- Carries one driven wheel's 25 mm axle on the outside of a robot's frame, so that wheel loads bypass the gearbox.
- Datum: outer face of the 5 mm steel side plate. The plate has a 60 mm bore, whose inner half the gearmotor's pilot uses, and four M8 screw positions on 92 mm that reach into the gearmotor.
- The cover sheet leaves a 114 mm hole round it.
- Bearings: two sealed 6005 (25 × 47 × 12), the inner one starting at the datum. The wheel hub begins 54 mm out and the wheel's middle plane is at 74. The rim is clear to 66 mm radius.
- Load: 740 N upward and 515 N sideways at the tyre, 160 mm radius.
- Grit and splashes. 240 a year.

Everything here is round about one axis, and the two bearing seats must line up, so it is turned from 6061 bar.

The bearings go as far apart as the 54 mm allows, 42 mm between centres. The outer one then sees 740 × 68 / 42 = 1.2 kN from weight and 515 × 160 / 42 = 2.0 kN from scrubbing. That is 3.2 kN, half of a 6005's static rating.

A 42 mm bore between the seats leaves a shoulder for each outer ring. The barrel is 62 mm across. At the flange it carries about 130 Nm, only 8 MPa.

The 112 mm flange is 10 mm thick and gives the M8 heads a full seat, clear of the barrel's 3 mm fillet. A 59.95 mm pilot enters the plate by 2.4 mm, which leaves the other half of the bore to the gearmotor, so both centre on the same hole.

CAD program (CadQuery, mm):

```python
"""Axle housing. z runs outward along the axle from the robot's middle plane; the side plate's outer face, the datum, is at z = 266 (FRAME_OUT)."""

import cadquery as cq
from cadquery.selectors import RadiusNthSelector

BODY_HALF = 268
SIDE_T = 2
FRAME_OUT = BODY_HALF - SIDE_T
HUB_PCD = 92
HUB_FLANGE_D = 112
HUB_PILOT_D = 60
HUB_END = 320
BEARINGS = {"6802": (15, 24, 5, 17.9), "6803": (17, 26, 5, 19.9), "6804": (20, 32, 7, 23.8), "6805": (25, 37, 7, 28.8), "6005": (25, 47, 12, 32)}  # bore, outside, width, inner ring
CLEARANCE = {2.5: 2.9, 3: 3.4, 4: 4.5, 5: 5.5, 6: 6.6, 8: 9}
FIT = 0.05
SEAT = 0.015

HUB_FLANGE_END = FRAME_OUT + 10
axle_housing_holes = (
    cq.Workplane("XY", origin=(0, 0, FRAME_OUT))
    .polarArray(HUB_PCD / 2, 45, 360, 4)
    .circle(CLEARANCE[8] / 2)
    .extrude(HUB_FLANGE_END - FRAME_OUT)
)

seat, width = BEARINGS["6005"][1] - SEAT, BEARINGS["6005"][2]
start, barrel, pilot = FRAME_OUT - 2.4, 31, (HUB_PILOT_D - FIT) / 2
housing = (
    cq.Workplane("XZ")
    .polyline([
        (seat / 2, start), (pilot, start), (pilot, FRAME_OUT), (HUB_FLANGE_D / 2, FRAME_OUT), (HUB_FLANGE_D / 2, HUB_FLANGE_END),
        (barrel, HUB_FLANGE_END), (barrel, HUB_END), (seat / 2, HUB_END), (seat / 2, HUB_END - width), (21, HUB_END - width),
        (21, FRAME_OUT + width), (seat / 2, FRAME_OUT + width),
    ])
    .close()
    .revolve(360, (0, 0, 0), (0, 1, 0))
)

# bearing shoulders and the two ends
housing = housing.edges(RadiusNthSelector(0)).chamfer(0.3)
housing = housing.faces("<Z").edges().chamfer(0.5)
housing = housing.faces(">Z").edges(RadiusNthSelector(0)).chamfer(0.5)
housing = housing.faces(">Z").edges(RadiusNthSelector(-1)).chamfer(1)

# barrel root and flange rim
housing = housing.edges(RadiusNthSelector(-2)).edges("<Z").fillet(3)
housing = housing.edges(RadiusNthSelector(-1)).edges("<Z").chamfer(0.5)
housing = housing.edges(RadiusNthSelector(-1)).edges(">Z").chamfer(1)

result = housing.cut(axle_housing_holes)
```
